- Second link of a robot arm; carries three drives and the tool shaft.
- Datum: elbow axis, nose toward -x, z 0 on the inner arm's top. Stay above z 0.
- Elbow flange from below: 108 mm disc, top at z 20, six M5 on 96 mm, at 0, ±45, ±135 and 180° from +x. A motor 80 mm across corners rises through it.
- Tool shaft at x -325: nut body 56 mm, flange 72 mm seated at z 23, six M4 on 64.
- Upper nut's housing: four M5, 19 x 16 mm round x -269.5, z 67.
- Motor plates: M5 on 22 x 72 mm round x -132.7 (z 67) and x -83.1 (z 53).
- Cable anchor: two M5 at x -195, z 53.
- Plastic cover: M4 at (31, ±47) and (-280, ±39), z 61.
- Legs of the conduit's stand: four M4 on 18 x 100 mm round the elbow, z 30. Earth screw: M4 at (-234, 0), z 67.
- From below: nut cover, M3 at (-325, ±32) and (-245, ±19), z 8; accessories, M4 on 18 x 77 mm round x -200 (z 8) and on 22 x 72 mm round x -132.7 (z 3).
- Stop pins, 105 mm from the elbow, reach z 6; stop at 144°, up to 29 kN (estimate).
- Elbow torque 56 N m, belt pull 377 N. 800 a year.

Seats at five heights and room for belts suggest an open tub with posts. A356 in sand gives it in one piece: the tub draws straight out, and only the elbow's seat needs a core. One milling from each side finishes the seats.

In plan it is two rounds, 67 mm radius at the elbow and 47 at the nose, joined by tangents, so it narrows toward the tool. The floor is 6 mm thick, the milled rim a little over 3, and the tub 59 mm high.

The elbow flange enters a 108 mm seat under a deck 10 mm thick, which the six screws clamp. An 84 mm hole lets the motor through. The motor plates stand on round posts, each tied to the wall by a 5 mm rib. A 33 x 30 mm tower carries the upper nut's housing.

A pad underneath meets the stop pins. Each flank has a pocket for a urethane block, 24 x 10 mm, backed by a lug 7 mm deep that still clears the inner arm by 1 mm.

The part in CadQuery (millimetres):

```python
"""Outer arm. Here z 0 is the tub's underside, 8 mm above the brief's z 0."""

import math
import cadquery as cq

L2 = 325
PITCH = {2.5: 0.45, 3: 0.5, 4: 0.7, 5: 0.8, 6: 1, 8: 1.25, 12: 1.75}
CLEAR = {2.5: 2.9, 3: 3.4, 4: 4.5, 5: 5.5, 6: 6.6, 8: 9}
TAP_DRILL = {2.5: 2.05, 3: 2.5, 4: 3.3, 5: 4.2, 6: 5, 8: 6.8, 12: 10.2}
LEAD_IN = 0.5  # chamfer at the mouth of each seat
STOCK, DRAFT = 2, 1.5  # on castings


def ring(d, count, start=0):
    """Points on a bolt circle."""
    return [(d / 2 * math.cos(a), d / 2 * math.sin(a)) for a in (math.radians(start + 360 * k / count) for k in range(count))]


def grid(dx, dy, x=0, y=0):
    """The four corners of a rectangle about x, y."""
    return [(x + i * dx / 2, y + j * dy / 2) for i, j in ((-1, -1), (1, -1), (1, 1), (-1, 1))]


def tan(degrees):
    return math.tan(math.radians(degrees))


ZERO_MARK = (2, 4, 2)  # width, length, depth
TIE_BRACKET = dict(t=3, w=26, foot=23, tongue=46, bundle=30, slots=14, slot=(3, 6), holes=12)
BUNDLE_D = 24
TIE_X = TIE_BRACKET["t"] + BUNDLE_D / 2  # the harness and the bracket's screws, from its back
FLANGE_D = 108
FLANGE_SCREWS = ring(96, 4, 45) + ring(96, 2)
BODY_H, BODY_R, NOSE_R, BODY_DRAFT, BODY_RIM, BODY_FLOOR, BODY_CHAMFER = 59, 67, 47, 1, 4, 6, 1
PAD_END, PAD_HALF, PAD_H, PAD_CLEAR = -182, 42, 5, 117
J2_BUFFER, J2_BUFFER_X = (24, 10, 7), -94  # urethane, let into each flank of the pad and backed by a lug as deep: it meets a stop screw at 144 degrees
TROUGH_X, TROUGH_HALF = (-174, -68), 27
DECK_UNDER, DECK_TOP, DECK_R, DECK_FACED, DECK_HOLE, DECK_CORNER = 12, 22, 61, 59, 84, 8.5
NUT_SEAT, NUT_SPOT = 15, 74
TOWER, TOWER_X = (33, 30), -269.5
TOWER_SCREWS = grid(19, 16, TOWER_X)
BOSS_D, BOSS_SPOT, BOSS_THREAD, RIB_T = 12, 18, 10.5, 5
COVER_SEAT, COVER_THREAD, COVER_BOSS = 53, 9, 11
RIM_BORE, RIM_BAND = 4.3, 10  # the rim's inside and the cover's seats are milled: inset, width
COVER_SCREWS = [(-280, -39), (31, -47), (31, 47), (-280, 39)]
TOOL_THREAD, TOOL_BOSSES = 8, grid(18, 77, -200)  # accessory holes underneath
TIE_POST, TIE_POST_X, TIE_POST_H = (12, 24), -195, 45  # stands between the belts' runs
EARTH_BOSS, EARTH_THREAD = (-234, 0), 9
NUT = dict(body=56, body_h=15, flange=72, flange_h=6, pcd=64, sleeve=43.5, pulley_pcd=33, race=48)
NUT_SCREWS = ring(NUT["pcd"], 6)
BELT_PITCH = 5
LIFT_BELT = dict(width=10, teeth=108, large=36, small=24, h=51)  # 46 N at the lift's peak
ROLL_BELT = dict(width=15, teeth=127, large=40, small=18, h=34.5)  # 377 N at the roll's peak


def pitch_r(belt, wheel):
    return belt[wheel] * BELT_PITCH / (2 * math.pi)


def centres(belt):
    """The distance between a belt's two axes."""
    step, c = pitch_r(belt, "large") - pitch_r(belt, "small"), 100
    for _ in range(20):
        a = math.asin(step / c)
        c = (BELT_PITCH * (belt["teeth"] - (belt["large"] + belt["small"]) / 2) - 2 * a * step) / (2 * math.cos(a))
    return round(c, 2)


J3_X, J4_X = -L2 + centres(LIFT_BELT), -L2 + centres(ROLL_BELT)
PLATE_SLOTS = grid(22, 72)
SLACKEN, TIGHTEN = 7, 2  # a plate slides toward the nose until its belt lifts over the pulley's flange, and back to tension it
PLATE_SCREWS = [(x - (SLACKEN - TIGHTEN) / 2, y) for x, y in PLATE_SLOTS]
J3_SEAT, J4_SEAT = BODY_H, 45
BOSSES = [([(x0 + x, y) for x, y in PLATE_SCREWS], height) for x0, height in ((J3_X, J3_SEAT), (J4_X, J4_SEAT))]
PAD_HOLES = BOSSES[0][0]  # more accessory holes
LEG_FOOT_SCREWS = grid(18, 100)
NUT_COVER_SCREWS = [(0, -32), (80, -19), (80, 19), (0, 32)]
NUT_COVER_THREAD = 7


def above(points, z):
    return [cq.Location((x, y, z)) for x, y in points]


def below(points, z):
    return [cq.Location((x, y, z), (1, 0, 0), 180) for x, y in points]


def turned(*outline):
    """A solid of revolution about z from (diameter, z) points."""
    return (
        cq.Workplane("XZ")
        .polyline([(d / 2, z) for d, z in outline])
        .close()
        .revolve(360, (0, 0, 0), (0, 1, 0))
        .val()
    )


def drill_depth(m, thread):
    return thread + 3 * PITCH[m]


def point_height(d):
    return d / 2 / tan(70)


def tapped(m, thread):
    """A blind tapped hole with its deeper core hole."""
    core, deep = TAP_DRILL[m], drill_depth(m, thread)
    return turned((0, 0), (m, 0), (m, -thread), (core, -thread), (core, -deep), (0, -deep - point_height(core)))


def plain(d, depth):
    return turned((0, 0), (d, 0), (d, -depth), (0, -depth))


def seat(d, depth):
    """A bore with a lead-in."""
    return turned((0, 0), (d + 2 * LEAD_IN, 0), (d, -LEAD_IN), (d, -depth), (0, -depth))


def zero_mark():
    """A notch in an edge that runs along x."""
    width, length, depth = ZERO_MARK
    return cq.Workplane().slot2D(2 * length, width, 90).extrude(-depth).val()


def sink(body, cutter, places):
    """Takes a hole out of the body at each place."""
    for place in places:
        body = body.cut(cutter.moved(place))
    return body


TIE_HOLES = [(TIE_X, s * TIE_BRACKET["holes"] / 2) for s in (-1, 1)]


def arm_plan(inset=0, z=0):
    """The outer arm from above: two rounds joined by tangents."""
    lean = math.asin((BODY_R - NOSE_R) / L2)
    rear, nose = BODY_R - inset, NOSE_R - inset
    a = (-rear * math.sin(lean), rear * math.cos(lean))
    b = (-L2 - nose * math.sin(lean), nose * math.cos(lean))
    return (
        cq.Workplane(origin=(0, 0, z))
        .moveTo(a[0], -a[1])
        .threePointArc((rear, 0), a)
        .lineTo(*b)
        .threePointArc((-L2 - nose, 0), (b[0], -b[1]))
        .close()
    )


def cone(d, z0, z1):
    """A cast boss, d across at z1, that widens toward z0."""
    return turned((0, z0), (d + 2 * abs(z1 - z0) * tan(DRAFT), z0), (d, z1), (0, z1))


def lump(x, y, size, z0, z1, radius):
    """A cast rib or pad of that size at z1, which widens toward z0."""
    grow = abs(z1 - z0) * tan(DRAFT)
    outline = cq.Sketch().rect(size[0] + 2 * grow, size[1] + 2 * grow).vertices().fillet(radius + grow)
    return cq.Workplane(origin=(x, y, z0)).placeSketch(outline).extrude(z1 - z0, taper=DRAFT).val()


def outward(x, y):
    """A cover screw's place, with x toward the outer arm's wall."""
    return cq.Location((x, y, 0), (0, 0, 1), math.degrees(math.atan2(y, x)) if x > 0 else math.copysign(90, y))


RIM_INSET = BODY_H * tan(BODY_DRAFT)


def outer_arm_casting():
    """The raw tub, parted at its underside."""
    top, low = BODY_H + STOCK, BODY_FLOOR - 1
    nose = cq.Location((-L2, 0, 0))
    room = (
        arm_plan(RIM_INSET + BODY_RIM - (top + 1 - BODY_H) * tan(DRAFT), top + 1)
        .extrude(BODY_FLOOR - top - 1, taper=DRAFT)
        .faces("<Z")
        .edges()
        .fillet(3)
        .union(lump(sum(TROUGH_X) / 2, 0, (TROUGH_X[1] - TROUGH_X[0], 2 * TROUGH_HALF), BODY_FLOOR + 1, BODY_FLOOR - PAD_H, 8))
    )
    solids = [cone(2 * DECK_R + 3, 0, DECK_TOP + STOCK), cone(2 * NOSE_R - 8, 0, NUT_SEAT + STOCK).moved(nose), lump(TOWER_X, 0, TOWER, low, top + 2, 5)]
    solids += [lump(DECK_R / 2, 0, (2 * DECK_R, 3 * BODY_R), low, DECK_TOP + STOCK, 2), lump(-L2 - 16, 0, (80, 3 * NOSE_R), low, NUT_SEAT + STOCK, 2)]  # both run out into the walls
    for points, height in BOSSES:
        for x, y in points:
            solids.append(cone(BOSS_D, low, height + STOCK).moved(cq.Location((x, y, 0))))
            solids.append(lump(x, y + math.copysign(14, y), (RIB_T, 28), low, min(height, COVER_SEAT) - 3, 2))
    solids += [lump(TIE_POST_X, 0, TIE_POST, low, TIE_POST_H + STOCK, 5), cone(BOSS_D, low, top).moved(cq.Location((*EARTH_BOSS, 0)))]
    solids += [lump(COVER_BOSS, 0, (3 * COVER_BOSS, COVER_BOSS), low, COVER_SEAT + STOCK, COVER_BOSS / 2 - 0.5).moved(outward(x, y)) for x, y in COVER_SCREWS]
    solids += [cone(BOSS_D - 2, low, NUT_COVER_THREAD + 6).moved(cq.Location((x - L2, y, 0))) for x, y in NUT_COVER_SCREWS if x]
    solids += [lump(x, y + math.copysign(BOSS_D, y), (BOSS_D - 2, 3 * BOSS_D), low, TOOL_THREAD + 6, 4) for x, y in TOOL_BOSSES]
    for solid in solids:
        room = room.cut(solid)
    return (
        arm_plan()
        .extrude(top, taper=BODY_DRAFT)
        .union(lump(PAD_END / 2, 0, (-PAD_END, 2 * PAD_HALF), 0, -PAD_H, 8))
        .union(lump(J2_BUFFER_X, 0, (J2_BUFFER[0], 2 * (PAD_HALF - J2_BUFFER[1] + STOCK)), 0, -J2_BUFFER[2] - STOCK / 2, 2))
        .cut(room)
        .cut(cone(DECK_HOLE - 2 * STOCK - 1, DECK_TOP + STOCK + 1, DECK_UNDER - STOCK))
        .cut(cone(NUT["body"] - 2 * STOCK - 1, NUT_SEAT + STOCK + 1, -1).moved(nose))
    )


def deck_face():
    """What is milled of the deck over the elbow."""
    plane = cq.Workplane(origin=(0, 0, DECK_TOP))
    bosses = plane.pushPoints([(x, y) for x, y in COVER_SCREWS if x > 0]).circle(BOSS_D / 2 + 2.5).extrude(STOCK + 1)
    tongue = plane.center(-DECK_FACED / 2, 0).rect(DECK_FACED + 16, 56).extrude(STOCK + 1).edges("|Z").fillet(9)
    return (
        plane.circle(DECK_FACED)
        .extrude(STOCK + 1)
        .cut(bosses)
        .edges("|Z")
        .filter(lambda e: abs(e.Center().y) > 1)
        .fillet(DECK_CORNER)
        .union(tongue)
    )


def rim_band():
    """What is milled inside the rim, down to the cover's seats."""
    depth = BODY_H - COVER_SEAT
    seats = cq.Workplane(origin=(0, 0, COVER_SEAT)).pushPoints(COVER_SCREWS).circle(BOSS_D / 2).extrude(depth)
    return (
        arm_plan(RIM_BORE, COVER_SEAT)
        .extrude(depth)
        .cut(arm_plan(RIM_BORE + RIM_BAND, COVER_SEAT).extrude(depth))
        .union(seats)
    )


TIE_POST_SCREWS = [(TIE_POST_X, y) for _, y in TIE_HOLES]


def at_nose(points):
    return [(x - L2, y) for x, y in points]


# faced at the rim and at the buffers' lugs
faced = cq.Workplane(origin=(-L2 / 2, 0, -J2_BUFFER[2])).box(2 * L2, 4 * BODY_R, BODY_H + J2_BUFFER[2], centered=(True, True, False))
arm = outer_arm_casting().intersect(faced)
rim = max(arm.faces(">Z").vals(), key=lambda f: f.Area())
arm = arm.newObject(rim.outerWire().Edges()).chamfer(BODY_CHAMFER)

arm = sink(arm, plain(PAD_CLEAR, PAD_H), above([(0, 0)], 0))
arm = arm.cut(
    cq.Workplane()
    .pushPoints([(J2_BUFFER_X, s * PAD_HALF) for s in (-1, 1)])
    .slot2D(J2_BUFFER[0] + 2 * J2_BUFFER[1], 2 * J2_BUFFER[1])
    .extrude(-J2_BUFFER[2])
)
arm = sink(arm, seat(FLANGE_D, DECK_UNDER), below([(0, 0)], 0))
arm = arm.cut(deck_face())
arm = sink(arm, plain(DECK_HOLE, DECK_TOP), above([(0, 0)], DECK_TOP))
arm = sink(arm, plain(CLEAR[5], DECK_TOP - DECK_UNDER), above(FLANGE_SCREWS, DECK_TOP))
arm = sink(arm, plain(4, DECK_TOP - DECK_UNDER), above(LEG_FOOT_SCREWS, DECK_TOP))  # tapped through
arm = sink(arm, plain(NUT_SPOT, STOCK + 1), above([(-L2, 0)], NUT_SEAT + STOCK + 1))
arm = sink(arm, seat(NUT["body"], NUT_SEAT), above([(-L2, 0)], NUT_SEAT))
arm = sink(arm, plain(4, NUT_SEAT), above(at_nose(NUT_SCREWS), NUT_SEAT))  # tapped through
arm = arm.cut(rim_band())
for points, height in [*BOSSES, (TIE_POST_SCREWS, TIE_POST_H)]:
    if height < BODY_H:
        arm = sink(arm, plain(BOSS_SPOT, STOCK + 1), above(points, height + STOCK + 1))
    arm = sink(arm, tapped(5, BOSS_THREAD), above(points, height))
arm = sink(arm, tapped(4, EARTH_THREAD), above([EARTH_BOSS], BODY_H))
arm = sink(arm, tapped(5, BOSS_THREAD), above(TOWER_SCREWS, BODY_H))
arm = sink(arm, tapped(4, COVER_THREAD), above(COVER_SCREWS, COVER_SEAT))
arm = sink(arm, tapped(3, NUT_COVER_THREAD), below(at_nose(NUT_COVER_SCREWS), 0))
arm = sink(arm, tapped(4, TOOL_THREAD), below(PAD_HOLES, -PAD_H) + below(TOOL_BOSSES, 0))
arm = sink(arm, zero_mark(), below([(0, BODY_R)], 0))

result = arm
```
